- Closes the root of a swivelling robotic thumb, so that fingers and cloth stay out of its gears. Datum: swivel axis; y outward to the thumb, z from the hand's underside.
- Turns 90° with a 24 mm drum, in a palm window from z 36.5 to 74.6. From z 58 to 60.5 a plate in the drum has two ears, 19 mm across, that end at y 8.6.
- Metal carrier: 14.6 mm wide out to y 17.5; above z 57.6 an 8.8 mm neck reaches y 21.8. The neck's -x side has an M2 thread at y 19.8, z 60. Two M2 cap heads, 3.8 mm across, stand on the carrier's face at x ±5.4, z 55.8, out to y 19.5.
- Worm wheel, 13.8 mm across, and a 10.4 mm long spool turn at y 9.5, z 48.4.
- Thumb hinge: y 18.5, z 71; thumb root radius 7.5. The open thumb leans 80° out of upright, 19 mm wide, its back 9 mm from its centre line.
- Only touch and light knocks; indoors; 100 a year.

Nothing loads this cover, but its inside must follow a block, gears and a moving thumb. Powder-printed PA12 makes such a shape without a tool or supports, which suits 100 a year.

The outside is a smooth rounded body, 19 mm at its widest, from z 37 to 66.5, so it stays within the window as it turns. The inside is cut to its neighbours: 0.1 mm a side round the carrier and its neck, 0.5 mm round the drum, and free space for wheel and spool. At the top it is hollowed to the open thumb's shape plus 0.3 mm, so the thumb can fold right down over it.

The close fit on the carrier stops the cover from twisting, so one countersunk M2 screw is enough. Powder printing holds only about ±0.3 mm, more than the 0.2 mm of play across the carrier, so a tight cover is eased with a file until it slides on. The same error can use up the 0.3 mm left for the open thumb, so a cover that rubs there is filed too. The screw's head lies 0.9 mm below the surface at its middle, and flush at its outward edge, where the surface curves away. The side walls beside the carrier are 2.1 mm thick at most. They thin to 0.9 mm at the carrier's lower outer corner, and to under 0.6 mm along the edge by the drum, which will not print crisply. Between the countersink and the carrier's room only 0.2 mm is left; that may break through, but the deeper part of the cone still seats the head.

The part in CadQuery (millimetres):

```python
"""Carrier cover."""

import math
import cadquery as cq

THUMB_REACH, THUMB_Z, THUMB_LEAN = 18.5, 71, 25
THUMB_OPEN = -55
THUMB_INNER_ROWS = ((-8, 8.2, -6.5, 7.5), (0, 9.4, -6.8, 8.8), (5, 9.5, -7.4, 8.8), (11, 9.5, -9.9, 8.8), (20, 9.3, -9.9, 9), (28, 9.1, -9.3, 9.2), (41, 8.6, -8, 8))
COVER_ROWS = ((37, 8, 6, 15.5), (40, 9, 4, 18.8), (48, 9.5, 1, 23), (56, 9.5, -1, 25.3), (67, 9.5, -2, 26))
FULLNESS = 2.8
GLUE = 0.1
GAP = 0.3
SIDE_PLAY = 0.2
THUMB_ROOT_R = 7.5
CENTRE_W = 8.8
CENTRE_R = 3.3
DRUM_D = 24
DRUM_FOOT = 45.2
CARRIER_W = 14.6
CARRIER_FACE = 17.5
CARRIER_SCREWS = (5.4, 55.8)
SPOT_FACE = 4
COVER_SCREW = (19.8, 60)
CARRIER_STEP = 57.6
COVER_EDGE, COVER_TOP = 8.8, 66.5
WHEEL_TEETH = 20
BEND_MODULE = 0.6
BEND_WORM_D = 7
SPOOL_Z = 48.4
SPOOL_ROOM = 5.3
WHEEL_SLOT = 5
AXLE_AT = ((BEND_MODULE * WHEEL_TEETH + BEND_WORM_D) / 2, SPOOL_Z)
THREADS = {1.6: (0.35, 1.8, 3, 1.5), 2: (0.4, 2.2, 3.8, 1.5), 2.5: (0.45, 2.9, 4.5, 2), 3: (0.5, 3.4, 5.5, 2.5)}
SUNK_HEAD = 2.24  # ISO 10642 head, in thread diameters


def polar(radius, angle):
    return radius * math.cos(math.radians(angle)), radius * math.sin(math.radians(angle))


def block(width, depth, bottom, top):
    """A block centred on x, from y = 0 to depth."""
    return cq.Workplane("XY", origin=(0, 0, bottom)).box(width, depth, top - bottom, centered=(True, False, False))


def cross_post(at, d, length):
    """A cylinder along +X from the point."""
    return cq.Workplane("YZ", origin=at).circle(d / 2).extrude(length)


def countersunk(at, d, depth):
    """A clearance hole along +X for an ISO 10642 screw whose head lies at the point."""
    head, clearance = SUNK_HEAD * d / 2, THREADS[d][1] / 2
    return (
        cq.Workplane("XY", origin=at)
        .polyline([(-2, 0), (-2, head), (0, head), (head - clearance, clearance), (depth, clearance), (depth, 0)])
        .close()
        .revolve(360, (0, 0, 0), (1, 0, 0))
    )


def between(rows, z):
    """The sizes at z, on a smooth curve through rows that begin with their z."""
    k = max(i for i in range(len(rows) - 1) if i == 0 or rows[i][0] <= z)
    before, a, b, after = rows[max(k - 1, 0)], rows[k], rows[k + 1], rows[min(k + 2, len(rows) - 1)]
    step = b[0] - a[0]
    t = (z - a[0]) / step
    return [(1 + 2 * t) * (1 - t) ** 2 * a[i] + t * t * (3 - 2 * t) * b[i]
            + step * t * (1 - t) * ((1 - t) * (b[i] - before[i]) / (b[0] - before[0]) - t * (after[i] - a[i]) / (after[0] - a[0])) for i in range(1, len(a))]


def ring(points):
    return cq.Wire.assembleEdges([cq.Edge.makeSpline(points, periodic=True, parameters=list(range(len(points) + 1)))])


def limb(rows, inset=0):
    """A digit's smooth body, smaller all round by inset."""
    start, end = rows[0][0] - inset, rows[-1][0] + inset
    count = round((end - start) / 2.2)
    rays = [polar(1, 90 + 15 * k) for k in range(24)]
    reach = [(abs(u) ** FULLNESS + abs(v) ** FULLNESS) ** (-1 / FULLNESS) for u, v in rays]
    sections = []
    for k in range(count + 1):
        z = start + (end - start) * k / count
        half, front, back = between(rows, z)
        a, b = half - inset, (back - front) / 2 - inset
        sections.append(ring([cq.Vector(a * u * r, (front + back) / 2 + b * v * r, z) for (u, v), r in zip(rays, reach)]))
    return cq.Workplane(obj=cq.Solid.makeLoft(sections))


COVER_SEAT = 7.9  # from the carrier's middle to the cover screw's head


def wheel_radius(module):
    return module * (WHEEL_TEETH + 3) / 2


side = (
    cq.Workplane("YZ", origin=(-15, 0, 0))
    .polyline([(COVER_EDGE, 30), (30, 30), (30, COVER_TOP - 1), (COVER_EDGE, COVER_TOP)])
    .close()
    .extrude(30)
    .edges(">Z")
    .fillet(1)
)
thumb = (
    limb(THUMB_INNER_ROWS, -GAP)
    .rotate((0, 0, 0), (1, 0, 0), THUMB_OPEN - THUMB_LEAN)
    .translate((0, THUMB_REACH, THUMB_Z))
)
drum = cq.Workplane("XY", origin=(0, 0, 30)).circle((DRUM_D + 1) / 2).extrude(50)

result = (
    limb(COVER_ROWS)
    .intersect(side)
    .cut(thumb)
    .cut(cross_post((-15, THUMB_REACH, THUMB_Z), 2 * (THUMB_ROOT_R + GAP), 30))
    .cut(drum)
    .cut(block(CARRIER_W + 2 * GLUE, CARRIER_FACE + GAP, DRUM_FOOT - GAP, 70))
    .cut(block(CARRIER_W + 2 * GLUE, CARRIER_FACE + 2.3, CARRIER_SCREWS[1] - SPOT_FACE / 2, CARRIER_SCREWS[1] + SPOT_FACE / 2))
    .cut(block(CENTRE_W + 2 * GLUE, THUMB_REACH + CENTRE_R + GLUE, CARRIER_STEP - GAP, 70))
    .cut(cross_post((-WHEEL_SLOT / 2, *AXLE_AT), 2 * (wheel_radius(BEND_MODULE) + 2 * SIDE_PLAY), WHEEL_SLOT))
    .cut(cross_post((-SPOOL_ROOM, *AXLE_AT), 2 * SPOOL_ROOM, 2 * SPOOL_ROOM))
    .cut(countersunk((-COVER_SEAT, *COVER_SCREW), 2, 4))
)
```
